Design the turning half of a flat gimbal motor: output flange and hub. Depths run down from the output face, in mm.

- Payload: four M3 on Ø33, entering 4; spigot Ø23.6 × 1.5; stub Ø20 to depth 16. It brings 1.93 N m and 33 N, along the axis or across it 30 beyond the face.
- Bearing inner rings: bore 25, outside 27.3, at depths 7.44 to 11.44 and 15.96 to 19.96. Between them sits a spacer, bore 25.1, outside 27.2, 4.52 long. Below them goes an M25 × 0.75 nut, 2.5 high, which clamps all three to the hub.
- Encoder magnet holder: Ø15.68, its rim at depth 19.8, on the axis.
- Steel ring: bore 65.2, outside 68, from depth 2.9 to 15.9. Inside it, 28 magnets 5.5 wide and 1.5 thick start at depth 4.9.
- Fixed parts to clear: a tube and outer rings, Ø29.8 to Ø38, from depth 7.4; a core Ø38 to Ø61.5 from depth 5; coil ends from depth 3.6, Ø41 to Ø59.

Yearly need: 1,500.

Flange and hub in one piece keep the payload true to the bearings, so I turn it from 6061-T6 bar, with journal and rim in one chucking. The journal is 24.98, for bonded rings. Round the 22.05 bore that leaves a wall of 1.47. The bore stops at 19, and the M25 thread starts below that, at 19.5, where the hub is thick again.

The front inner ring meets a Ø27.2 shoulder, which stays off the fixed outer ring. A Ø37.2 boss, 7 deep, fits inside the core's bore and gives the M3 holes their depth. They are drilled 6.25 with a flat end, so 0.75 of metal closes them. Over the coils the web is 1.6 thick.

The skirt is Ø65.24, a 0.04 press in the steel ring. Its edge is milled into 28 slots 5.6 wide, whose teeth space the magnets and drive them, at about 2 N each.

CAD program (CadQuery, mm):

```python
"""Rotor cap. Output flange, hollow hub and magnet comb in one piece; z = 0 is the output face."""

import cadquery as cq

BODY_D = 68
HEIGHT = 31
CHAMFER = 0.3
EDGE_BREAK = 0.15
M3 = (3, 0.5, 4.5)
TAP_RUN, CHIP_ROOM = 2, 1.5  # in pitches: a bottoming tap's tip past the full thread
TAP_LEAD = 0.1
OUTPUT_PCD = 33  # output flange: 4 x M3 x 4.5
RECESS_D, RECESS_DEPTH = 23.62, 2  # centring recess 23.6 +0.05
BORE_D, BORE_DEPTH = 22.05, 19  # bore 22 +0.1
CAP_RIM = 2.9
CAP_WEB = 1.6
BOSS_D, BOSS_DEPTH = 38.6, 3.5  # its step overhangs the stator's bore, and clears the tallest stack
BLIND_D, BLIND_DEPTH = 37.2, 7  # the boss goes on inside the stator's bore and closes the output holes
SKIRT_BORE, SKIRT_DEPTH = 62.4, 6
SHOULDER_D = 27.2
HUB_LENGTH = 22.5
LOCK_CHAMFER = 0.5
RING_BORE = 65.2
RING_PRESS = 0.04  # bonded too; 0.01 is left at -20 C, and the ring's mouth bears 140 MPa at +80 C
POLES = 28
MAGNET_T = 1.5
MAGNET_DEPTH = 4.9
COMB_SLOT = 5.6  # teeth on the cap's skirt that space and drive the magnets
BEARING_W = 4
JOURNAL_D = 24.98  # both inner rings are bonded
BOSS_GAP = 0.4  # from the turning boss to the tube and the front outer ring
SPACER_SHORT = 0.08  # against the tube's shoulder: takes up the end play and preloads the pair with 100 N
WINDOW_D = 7.5  # in the bore's floor, over the magnet
HUB_FLOOR = 0.8
POCKET_D = 15.7
TUBE_TOP = HEIGHT - BLIND_DEPTH - BOSS_GAP
POCKET_DEPTH = BORE_DEPTH + HUB_FLOOR
FRONT_BEARING_Z = TUBE_TOP - BEARING_W
FRONT_INNER_Z = FRONT_BEARING_Z - SPACER_SHORT / 2
SHOULDER_DEPTH = HEIGHT - FRONT_INNER_Z - BEARING_W


def half_section(*corners):
    """The section of a turned piece from its corners: (diameter, z) or (diameter, z, chamfer)."""
    vertices = [cq.Vector(d / 2, z) for d, z, *_ in corners]
    points = []
    for i, (vertex, (_, _, *size)) in enumerate(zip(vertices, corners)):
        if size:
            for neighbour in (vertices[i - 1], vertices[(i + 1) % len(vertices)]):
                points.append(vertex + (neighbour - vertex).normalized() * size[0])
        else:
            points.append(vertex)
    return cq.Workplane("XZ").polyline([(p.x, p.y) for p in points]).close()


def tap_depths(pitch, depth):
    """How deep the tap's tip and the drill's full diameter go for a depth of full thread."""
    return depth + TAP_RUN * pitch, depth + (TAP_RUN + CHIP_ROOM) * pitch


def tapped_hole(thread, pitch, depth):
    """A blind tapped hole that runs down from z = 0, with its lead-in; it ends flat."""
    core, (tapped, drilled) = thread - pitch, tap_depths(pitch, depth)
    return half_section(
        (0, 0), (thread + 2 * TAP_LEAD, 0), (thread, -TAP_LEAD), (thread, -tapped), (core, -tapped),
        (core, -drilled), (0, -drilled),
    ).revolve(360, (0, 0, 0), (0, 1, 0))


skirt_d = RING_BORE + RING_PRESS
cap = half_section(
    (RECESS_D, 0, EDGE_BREAK), (BODY_D, 0, CHAMFER), (BODY_D, -CAP_RIM, EDGE_BREAK),
    (skirt_d, -CAP_RIM), (skirt_d, -SKIRT_DEPTH, CHAMFER), (SKIRT_BORE, -SKIRT_DEPTH),
    (SKIRT_BORE, -CAP_WEB), (BOSS_D, -CAP_WEB), (BOSS_D, -BOSS_DEPTH),
    (BLIND_D, -BOSS_DEPTH), (BLIND_D, -BLIND_DEPTH, CHAMFER),
    (SHOULDER_D, -BLIND_DEPTH), (SHOULDER_D, -SHOULDER_DEPTH), (JOURNAL_D, -SHOULDER_DEPTH),
    (JOURNAL_D, -HUB_LENGTH, LOCK_CHAMFER), (POCKET_D, -HUB_LENGTH, CHAMFER), (POCKET_D, -POCKET_DEPTH),
    (WINDOW_D, -POCKET_DEPTH), (WINDOW_D, -BORE_DEPTH), (BORE_D, -BORE_DEPTH), (BORE_D, -RECESS_DEPTH, EDGE_BREAK),
    (RECESS_D, -RECESS_DEPTH),
).revolve(360, (0, 0, 0), (0, 1, 0))

comb_slots = (
    cq.Workplane("XY", origin=(0, 0, -MAGNET_DEPTH))
    .polarArray(RING_BORE / 2, 0, 360, POLES)
    .rect(4 * MAGNET_T, COMB_SLOT)
    .extrude(MAGNET_DEPTH - SKIRT_DEPTH)
)

output_hole = tapped_hole(*M3).val()
output_holes = (
    cq.Workplane("XY")
    .polarArray(OUTPUT_PCD / 2, 0, 360, 4)
    .eachpoint(lambda loc: output_hole.moved(loc))
)

result = cap.cut(comb_slots).cut(output_holes)
```
